- Carries a robot's wrist, its drives and its elbow drive.
- Datum: x forward along the roll axis; the elbow axis runs along y at x = 0, z = 55.
- Elbow reducer on y = −95: spigot 206 × 50, M8 × 16 off on 226. Its motor on y = 50: pilot 130, four M10 on 165. A pinion shaft joins them.
- Rear motors, 78 square: one on x = −210, z = 0, pilot 70, four M6 on 90; two on sliding plates, M5 on 88 × 44, at x = −202, z = 100 and x = −139, z = −100. Belts join these to the centre line.
- Concentric shafts, up to 48 across, in bearings 65 × 7 (x = −195) and 52 × 7 (x = −66).
- Front joint x = 635: spigot 130, twenty M6 on 150.
- Elbow stop buffers, M8, 170 and 150 from the elbow axis.
- Belt cover with a gasket on y = 50, ten M4. Cable tie and earth wire on the same face, one M5 each.
- Elbow oil: seal 47 × 7 round the pinion shaft, two M14 × 1.5 plugs.
- Cable clamp on top of the tube, x = 258, z = 68: two M6, 68 apart.
- 345 N of equipment on top; elbow torque to 2,695 N m.
- Hosed down. 1,000 a year.

Case, elbow barrel and shaft tube have to stay in line, so they are one casting. A356 keeps the moving weight down, and sand with a core gives the closed tube and belt room.

The tube narrows to about 120 mm outside and 100 mm inside. Its section modulus there is 87,800 mm³, so even the full 2,695 N m gives 31 MPa.

The belt case has 13 mm walls, enough for the plates' M5 threads. Its far side is open, so that belts and pulleys can be reached. A 16 mm bulkhead holds the front shaft bearing; the rear wall holds the other.

The elbow's motor and reducer seats face opposite ways and share a pinion, so both are finished in one holding. A horned ear in front of the barrel carries the two buffers. Two bosses with M10 threads on top of the case take the user's equipment.

The part in CadQuery (millimetres):

```python
"""Forearm."""

import math
import cadquery as cq

ELBOW_DROP = 55  # the A4 line passes this far under A3
STOCK = 3  # on the machined faces of castings
LUG_DRAFT = 1.5
PRESSED, BONDED = 0.02, 0.03  # a seat under or over the ring or key that it holds
LEAD_IN = 0.4
SEAL_LEAD, SEAL_LEAD_ANGLE = 2.5, 20  # the lead-in of a bore that an O-ring enters, ISO 3601-2
PITCH = {3: 0.5, 4: 0.7, 5: 0.8, 6: 1, 8: 1.25, 10: 1.5, 12: 1.75, 16: 2, 20: 2.5, 14: 1.5, 32: 1.5}  # M14 and M32 are fine threads
SMALL_DOWEL_D = 6
SHORT_DOWEL_L = 12
PLUG_D = 14
MAIN_HEIGHT = 45  # A1 and A2
ELBOW_PCD, ELBOW_COUNT, ELBOW_SCREW = 226, 16, 8  # A3
ELBOW_BODY, ELBOW_DEPTH, ELBOW_HEIGHT = 206, 50, 35
MEDIUM_PILOT, MEDIUM_PCD, MEDIUM_SCREW = 130, 165, 10  # A3
SMALL_PILOT, SMALL_PCD, SMALL_SCREW = 70, 90, 6  # A4 to A6
BEARINGS = {"6808": (40, 52, 7, 45), "6810": (50, 65, 7, 55)}  # bore, outside, width, inner ring
A3_STOPS = ((170, -6, -1), (150, 40, 1))  # radius and angle of a buffer's face, and the way that it looks
A3_BUFFER, A3_BUFFER_Y = (45, 25, 8, 12), -121  # diameter, height, thread and length of its stud
HORN_Y, HORN_W, HORN_TIP, HORN_SCOOP, HORN_BORE = -143, 44, 13, 16, 128
A2_SEAT = -85
CLAMP_SCREWS = 68
ARM_CLAMP_TURN = 11
TIE_SCREW = 20
LINK_Y = A2_SEAT - MAIN_HEIGHT
PILOT_DEPTH = 4
FLARE_R, ARM_END, SPIGOT_D, TUBE_BLEND = 83, 635, 130, 80
TUBE = [(70, 42), (112, 71), (340, 62), (540, 60), (580, FLARE_R), (ARM_END + 2, FLARE_R)]  # x, radius
TUBE_BORE = [(60, 28), (112, 28), (150, 58), (340, 52), (530, 50), (598, SPIGOT_D / 2 - STOCK), (ARM_END + 6, SPIGOT_D / 2 - STOCK)]
BARREL_R, A3_SEAT = 124, LINK_Y + ELBOW_HEIGHT
CASE_HALF, CASE_TOP, CASE_STEP, CASE_WALL, CASE_INSIDE = 50, 147, -48, 13, -34
MOTOR_X, LOW_MOTOR_X, MOTOR_PITCH = -210, -147, 100
PLATE_T = 8
PLATE_SCREWS = (88, 44)
PLATE_WAY = 66
CASE_X, LOW_CASE_X = MOTOR_X + PLATE_T, LOW_MOTOR_X + PLATE_T
WRIST_MOTORS = {"A4": (LOW_MOTOR_X, -MOTOR_PITCH), "A5": (MOTOR_X, MOTOR_PITCH), "A6": (MOTOR_X, 0)}
BULKHEAD, BULKHEAD_SEAT, WINDOW_X = (-68, -52), 9, -95
A3_PLUGS, A3_PLUG_Y = (110, 290), -55  # oil filler and drain in the barrel, degrees
RIDGE_X, RIDGE_R, RIDGE_Z, NUB_X, NUB_H = (340, 480), 8, 57, -119, 10
LOAD_BOSSES, LOAD_BOSS_Z = (-172, -92), 165
ARM_CLAMP_X, ARM_CLAMP_Z = 258, 68
ARM_TIES = [((-10, -55), 180)]  # x, z and heading
ARM_EARTH = (-63, -128)
EXTENSION_PCD = 150
A4_SHOULDER = -59  # on the A4 shaft
LOCK_SCREW_Z = 20


def on_x(x, y=0, z=0, way=1):
    return cq.Plane((x, y, z), (0, 1, 0), (way, 0, 0))


def on_y(y, x=0, z=0, way=1):
    return cq.Plane((x, y, z), (1, 0, 0), (0, way, 0))


def on_z(z, x=0, y=0, way=1):
    return cq.Plane((x, y, z), (1, 0, 0), (0, 0, way))


def polar(r, degrees):
    return r * math.cos(math.radians(degrees)), r * math.sin(math.radians(degrees))


def radial(r, degrees, z):
    return cq.Plane((*polar(r, degrees), z), (0, 0, 1), (*polar(1, degrees), 0))


def ring(pcd, count):
    """A bolt circle; it straddles the x axis."""
    return [polar(pcd / 2, 180 / count + 360 * k / count) for k in range(count)]


def corners(w, h):
    return [(i * w / 2, j * h / 2) for i, j in ((1, 1), (-1, 1), (-1, -1), (1, -1))]


def beside(at, distance, degrees):
    return tuple(a + b for a, b in zip(at, polar(distance, degrees)))


def pair(at, distance, degrees):
    return [beside(at, way * distance / 2, degrees) for way in (1, -1)]


def turned(profile):
    """A solid of revolution about z, from (diameter, z) corners."""
    points = [(d / 2, z) for d, z in profile]
    return cq.Workplane("XZ").polyline(points).close().revolve(360, (0, 0, 0), (0, 1, 0)).val()


def turned_tube(line, blend):
    """A solid of revolution about x, from (x, radius) points with blended bends."""
    profile = (
        cq.Sketch()
        .polygon([*line, (line[-1][0], 0), (line[0][0], 0), line[0]])
        .vertices(cq.selectors.BoxSelector((100, 10, -1), (600, 100, 1)))
        .fillet(blend)
    )
    return cq.Workplane("XZ").placeSketch(profile).revolve(360, (0, 0, 0), (1, 0, 0))


def hole_shape(kind, d, depth):
    if isinstance(d, tuple):
        return cq.Workplane().box(*d, depth, centered=(True, True, False)).val()
    wall = [(d, 1), (d, -depth)]
    if kind == "face":
        wall = [(d, depth), (d, 0)]
    elif kind == "seat":
        wall = [(d + 2 * LEAD_IN, 1), (d + 2 * LEAD_IN, 0), (d, -LEAD_IN), (d, -depth)]
    elif kind == "sealed seat":
        mouth = d + 2 * SEAL_LEAD * math.tan(math.radians(SEAL_LEAD_ANGLE))
        wall = [(mouth, 1), (mouth, 0), (d, -SEAL_LEAD), (d, -depth)]
    elif kind == "tap":
        wall += [(d - PITCH[d], -depth), (d - PITCH[d], -depth - 2 * PITCH[d])]
    return turned([(0, wall[0][1]), *wall, (0, wall[-1][1])])


def holes(kind, face, d, depth, spots=((0, 0),)):
    """The cutters of one machined feature, at its spots on a face."""
    shape = hole_shape(kind, d, depth)
    return [shape.moved(face.location * cq.Location((x, y, 0))) for x, y in spots]


def machine(body, features):
    """Cuts a table of machined features from a body."""
    cutters = [cutter for feature in features.values() for cutter in feature]
    return cq.Workplane(obj=body.val().cut(*cutters).clean())


def dowel_seat(face, pcd, d=SMALL_DOWEL_D):
    """Clocks a flange; it lies between two screws of the bolt circle."""
    return holes("ream", face, d - PRESSED, SHORT_DOWEL_L / 2 + 0.5, [(pcd / 2, 0)])


A3_FACE, A3_MOTOR_FACE = on_y(A3_SEAT, 0, ELBOW_DROP, -1), on_y(CASE_HALF, 0, ELBOW_DROP)
A3_FLOOR = on_y(A3_SEAT + ELBOW_DEPTH + 1, 0, ELBOW_DROP, -1)
FAR_FACE = on_y(CASE_HALF)  # its second coordinate is -z
BELT_COVER_SCREWS = [(CASE_X + 7, -140), (-142, -140), (WINDOW_X + 7, -140), (WINDOW_X + 7, -50), (WINDOW_X + 7, 50), (WINDOW_X + 7, 140),
                     (LOW_CASE_X + 7, 140), (LOW_CASE_X + 7, 42), (CASE_X + 7, 42), (CASE_X + 7, -50)]
A3_MOTOR_SCREWS = ring(MEDIUM_PCD, 4)
HORN_TOP = on_y(HORN_Y, 0, ELBOW_DROP, -1)
PLATE_FACES = {axis: on_x(x + PLATE_T, 0, z, -1) for axis, (x, z) in WRIST_MOTORS.items() if axis != "A6"}


def horn_face(r, angle, way):
    """The seat of a buffer on the drafted flank of its horn."""
    return cq.Plane(
        HORN_TOP.location
        * cq.Location((0, 0, 0), (0, 0, 1), angle)
        * cq.Location((r, -way * A3_BUFFER[1], 0))
        * cq.Location((0, 0, 0), (1, 0, 0), way * (LUG_DRAFT - 90))
        * cq.Location((0, way * (A3_BUFFER_Y - HORN_Y), 0))
    )


FOREARM = {
    "reducer face": holes("face", A3_FACE, 2 * BARREL_R + 6, STOCK + 1),
    "reducer seat": holes("sealed seat", A3_FACE, ELBOW_BODY, ELBOW_DEPTH + 1),
    "reducer screws": holes("tap", A3_FACE, ELBOW_SCREW, 23, ring(ELBOW_PCD, ELBOW_COUNT)),
    "reducer dowel": dowel_seat(A3_FACE, ELBOW_PCD),
    "seal seat": holes("seat", A3_FLOOR, 47, 7.5),
    "shaft way": holes("recess", A3_FLOOR, 36, 12),
    **{f"buffer {k}": holes("tap", horn_face(*stop), A3_BUFFER[2], A3_BUFFER[3] + 2) for k, stop in enumerate(A3_STOPS, 1)},
    **{f"oil plug {a}": holes("tap through", cq.Plane(A3_FACE.location * radial(BARREL_R - 0.5, a, A3_SEAT - A3_PLUG_Y).location), PLUG_D, BARREL_R - ELBOW_BODY / 2) for a in A3_PLUGS},
    "far face": holes("face", cq.Plane((-77, CASE_HALF, 15), (0, 0, 1), (0, 1, 0)), (340, 324), 2 * STOCK),
    "A3 motor pilot": holes("seat", A3_MOTOR_FACE, MEDIUM_PILOT, 5),
    "front A3 motor screws": holes("tap", A3_MOTOR_FACE, MEDIUM_SCREW, 22, A3_MOTOR_SCREWS[::3]),
    "rear A3 motor screws": holes("tap", A3_MOTOR_FACE, MEDIUM_SCREW, 18.5, A3_MOTOR_SCREWS[1:3]),  # blind: the lower one ends over the bulkhead's bearing seat
    "cover screws": holes("tap", FAR_FACE, 4, 10, BELT_COVER_SCREWS),
    "tie screws": holes("tap", FAR_FACE, 5, 12, [beside((x, -z), TIE_SCREW, a + 90) for (x, z), a in ARM_TIES]),
    "earth screws": holes("tap", FAR_FACE, 5, 13, [(ARM_EARTH[0], -ARM_EARTH[1])]),
    "upper motor face": holes("face", on_x(MOTOR_X, 0, 0, -1), (130, 120), STOCK + 3),
    "upper plate face": holes("face", on_x(CASE_X, 0, MOTOR_PITCH + 7, -1), (130, 110), PLATE_T + STOCK + 3),
    "lower plate face": holes("face", on_x(LOW_CASE_X, 0, -MOTOR_PITCH - 7, -1), (130, 110), STOCK + 5),
    **{f"{axis} pulley way": holes("recess", face, PLATE_WAY, CASE_WALL + 1) for axis, face in PLATE_FACES.items()},
    **{f"{axis} plate screws": holes("tap", face, 5, CASE_WALL + 2, corners(*PLATE_SCREWS)) for axis, face in PLATE_FACES.items()},
    "A6 motor pilot": holes("seat", on_x(MOTOR_X, way=-1), SMALL_PILOT, PILOT_DEPTH + 2),
    "rear bearing seat": holes("seat", on_x(MOTOR_X + PILOT_DEPTH + 2, way=-1), BEARINGS["6810"][1] + BONDED, PLATE_T + CASE_WALL - PILOT_DEPTH - 1),
    "A6 motor screws": holes("tap", on_x(MOTOR_X, way=-1), SMALL_SCREW, 14, ring(SMALL_PCD, 4)),
    "driver hole": holes("through", FAR_FACE, 5, CASE_HALF - 34, [(A4_SHOULDER - BEARINGS["6808"][2] - LOCK_SCREW_Z, 0)]),  # to the A4 pulley's set screw; the gasket covers it
    "bearing seat": holes("recess", on_x(BULKHEAD[0], way=-1), BEARINGS["6808"][1] + BONDED, BULKHEAD_SEAT),
    "shaft passage": holes("recess", on_x(BULKHEAD[0], way=-1), 48, BULKHEAD[1] - BULKHEAD[0] + 1),
    "front face": holes("face", on_x(ARM_END), 2 * FLARE_R + 10, STOCK + 3),
    "spigot seat": holes("seat", on_x(ARM_END), SPIGOT_D, 6),
    "extension screws": holes("tap", on_x(ARM_END), 6, 18, ring(EXTENSION_PCD, 20)),
    "extension dowel": dowel_seat(on_x(ARM_END), EXTENSION_PCD),
    "load bosses": holes("face", on_z(LOAD_BOSS_Z), 36, STOCK + 2, [(x, 0) for x in LOAD_BOSSES]),
    "load threads": holes("tap", on_z(LOAD_BOSS_Z), 10, 18, [(x, 0) for x in LOAD_BOSSES]),
    "clamp pad": holes("face", on_z(ARM_CLAMP_Z, ARM_CLAMP_X + 20), (144, 70), STOCK + 2),
    "clamp screws": holes("tap through", on_z(ARM_CLAMP_Z, ARM_CLAMP_X), 6, 16, pair((0, 0), CLAMP_SCREWS, ARM_CLAMP_TURN)),
    "spare thread": holes("tap through", on_z(ARM_CLAMP_Z, ARM_CLAMP_X + 68), 8, 17),  # for the holder of a user's cables; a screw closes it
}


def case_outline(grow, front, radius, pad=False):
    """The stepped outline of the belt case, seen along y; grow is measured from its machined outside. The A6 motor has a pad in place of a plate."""
    back, low, top, step = CASE_X - grow, LOW_CASE_X - grow, CASE_TOP + min(grow, 0), CASE_STEP - min(grow, 0)
    rear = [(back, 62), (back - PLATE_T, 46), (back - PLATE_T, step)] if pad else [(back, step)]
    points = [(back, top), *rear, (low, step), (low, -top), (front, -top), (front, top), (back, top)]
    return cq.Sketch().polygon(points).vertices().fillet(radius)


def horned_ear():
    """Carries A3's two buffers; it stands clear of the reducer's face."""
    horns = [[beside(polar(r + u, angle), A3_BUFFER[1] + v, angle - way * 90) for u, v in ((BARREL_R - 20 - r, 0), (HORN_W / 2, 0), (HORN_W / 2, HORN_TIP))] for r, angle, way in A3_STOPS]
    points = [cq.Vector(x, y, 0) for x, y in (*horns[1][::-1], *horns[0])]
    start, end = points[-1], points[0]
    chord = end - start
    middle = (start + end) * 0.5 + cq.Vector(-chord.y, chord.x, 0).normalized() * HORN_SCOOP
    scoop = cq.Edge.makeThreePointArc(start, middle, end)
    rim = cq.Wire.assembleEdges([*cq.Wire.makePolygon(points).Edges(), scoop])
    outline = cq.Sketch().face(rim).vertices().fillet(2)
    return (
        cq.Workplane(HORN_TOP)
        .placeSketch(outline)
        .extrude(HORN_Y, taper=-LUG_DRAFT)
        .cut(cq.Solid.makeCone(HORN_BORE + 1.5, HORN_BORE, A3_SEAT - STOCK - HORN_Y, cq.Vector(0, HORN_Y, ELBOW_DROP), cq.Vector(0, 1, 0)))
    )


def forearm_skin():
    face, floor, bore = -A3_SEAT + STOCK, -A3_SEAT - ELBOW_DEPTH + 2, ELBOW_BODY / 2 - STOCK
    elbow = on_y(0, 0, ELBOW_DROP, -1)
    barrel = turned([(0, face), (2 * BARREL_R - 4, face), (2 * BARREL_R + 2, 0), (2 * BARREL_R - 6, -CASE_HALF - STOCK), (0, -CASE_HALF - STOCK)])
    outline = case_outline(STOCK + 1, BULKHEAD[1], 8, pad=True)
    arm = (
        cq.Workplane("XZ")
        .placeSketch(outline)
        .extrude(CASE_HALF, taper=1.2)
        .faces("<Y")
        .edges()
        .fillet(6)
        .union(cq.Workplane("XZ").placeSketch(outline).extrude(-CASE_HALF - STOCK, taper=1.2))
        .union(barrel.moved(elbow.location))
    )
    arm = arm.union(turned_tube(TUBE, TUBE_BLEND))  # the tube and its flared front flange
    arm = arm.union(horned_ear())
    # ridge along the top of the tube
    ridge = turned([(0, 0), (2 * RIDGE_R, 0), (2 * RIDGE_R, RIDGE_X[1] - RIDGE_X[0]), (4, RIDGE_X[1] - RIDGE_X[0] + 30), (0, RIDGE_X[1] - RIDGE_X[0] + 30)])
    arm = arm.union(ridge.moved(on_x(RIDGE_X[0], 0, RIDGE_Z).location))
    # nub under the belt case
    arm = arm.union(cq.Solid.makeCone(9, 6, NUB_H + 2, cq.Vector(NUB_X, 0, 2 - CASE_TOP), cq.Vector(0, 0, -1)))
    for x in LOAD_BOSSES:  # for a load carried on the forearm
        arm = arm.union(cq.Solid.makeCone(18, 15, LOAD_BOSS_Z + STOCK - CASE_TOP + 6, cq.Vector(x, 0, CASE_TOP - 6), cq.Vector(0, 0, 1)))
    arm = arm.union(cq.Workplane(on_z(ARM_CLAMP_Z + STOCK, ARM_CLAMP_X + 20)).slot2D(136, 40).extrude(-18, taper=-12))
    # room for the reducer
    return arm.cut(cq.Solid.makeCone(bore - 2, bore, face - floor + 1, cq.Vector(0, -floor, ELBOW_DROP), cq.Vector(0, -1, 0)))


def belt_room():
    window = cq.Workplane("XZ").placeSketch(case_outline(-CASE_WALL, WINDOW_X, 5)).extrude(-CASE_HALF - STOCK)
    return (
        cq.Workplane(on_y(CASE_INSIDE, way=-1))
        .placeSketch(case_outline(-CASE_WALL, BULKHEAD[0], 5))
        .extrude(CASE_INSIDE - 36)
        .union(window)
    )


def tube_room():
    r, flat = BARREL_R - 14, BULKHEAD[1]
    half = math.sqrt(r**2 - flat**2)
    return (
        cq.Workplane(on_y(CASE_INSIDE, 0, ELBOW_DROP))
        .moveTo(flat, -half)
        .threePointArc((r, 0), (flat, half))
        .close()
        .extrude(CASE_HALF - 18 - CASE_INSIDE)
        .edges()
        .fillet(5)
        .union(cq.Workplane(on_y(0, 0, ELBOW_DROP)).circle(44).extrude(CASE_HALF + STOCK))
        .union(turned_tube(TUBE_BORE, 15))
    )


arm = forearm_skin().cut(belt_room()).cut(tube_room())

result = machine(arm, FOREARM)
```
